A tamping rammer strikes the ground with a steel sole. This part fills the space between the sole and the machine's foot plate and spreads the blow.

Datum: middle of the sole's rear edge, on its upper face; distances run forward.

- The sole is 285 mm wide. Its toe turns up with an inside radius of 25 mm, and the toe's inner face stands at 352 mm.
- Seven M12 bolts hold the sole: at 22 and 167 mm, 112 mm each side of the middle; at 312 mm, on the middle and 112 mm each side.
- Four M12 bolts hold the foot plate: at 98 and 234 mm, 68 mm each side.
- The foot plate covers a 172 mm square centred on its four bolts.
- Blow: 10 kN, 11 times a second, at worst all at the toe.
- Wet soil, stones and mud.
- Low mass matters, because the foot is thrown at every blow.
- 1,500 a year.

The part must be light, stand repeated blows and carry the toe, which overhangs the foot plate by about 100 mm.

Plywood 36 mm thick does this at about 2.5 kg; the same block in aluminium would weigh 9.5 kg. With the whole 10 kN at the toe, the bending moment at the foot plate's edge is 10 kN × 100 mm = 1,000 N m. Over a section of 285 × 36 mm that is 16 MPa, which good plywood bears.

The board is routed from a glued-up panel and oiled against wet. It is 285 mm wide and 351.6 mm long, which leaves 0.5 mm to the toe's inner face. Its lower front edge is rounded to 25 mm so that it beds in the sole's bend.

All eleven holes are plain 13 mm through holes, so M12 bolts pass with 1 mm to spare and one set-up drills them all.

CAD program (FreeCAD, mm):

```python
"""Shoe board. Z = 0 is the sole's upper face; the origin lies 170 mm forward of the sole's rear edge, and forward is -Y."""

from math import radians, sin

import FreeCAD as App
import Part
from FreeCAD import Vector

SHOE_W, SHOE_FRONT, SHOE_REAR = 285, -190, 170
SOLE_T = 7.94
TOE_R = 25
BOARD_T = 36
SHOE_HOLE = 13
SOLE_BOLTS = [(0, -142), *((x, y) for x in (-112, 112) for y in (-142, 3, 148))]
LEAN, LEG_Y = 15, 15
FOOT_H = 42
FOOT_PITCH = 136
FOOT_Y = LEG_Y - FOOT_H * sin(radians(LEAN))
FOOT_BOLTS = [(x * FOOT_PITCH / 2, y * FOOT_PITCH / 2) for x in (-1, 1) for y in (-1, 1)]

SHOE_HOLES = [*SOLE_BOLTS, *((x, y + FOOT_Y) for x, y in FOOT_BOLTS)]

y = SHOE_FRONT + SOLE_T + 0.5
board = Part.makeBox(SHOE_W, SHOE_REAR - y, BOARD_T, Vector(-SHOE_W / 2, y, 0))
toe = [e for e in board.Edges if (e.CenterOfMass - Vector(0, y, 0)).Length < 1e-6]
board = board.makeFillet(TOE_R, toe)

holes = [Part.makeCylinder(SHOE_HOLE / 2, BOARD_T + 2, Vector(hx, hy, -1)) for hx, hy in SHOE_HOLES]
result = board.cut(holes)
Part.show(result)
```
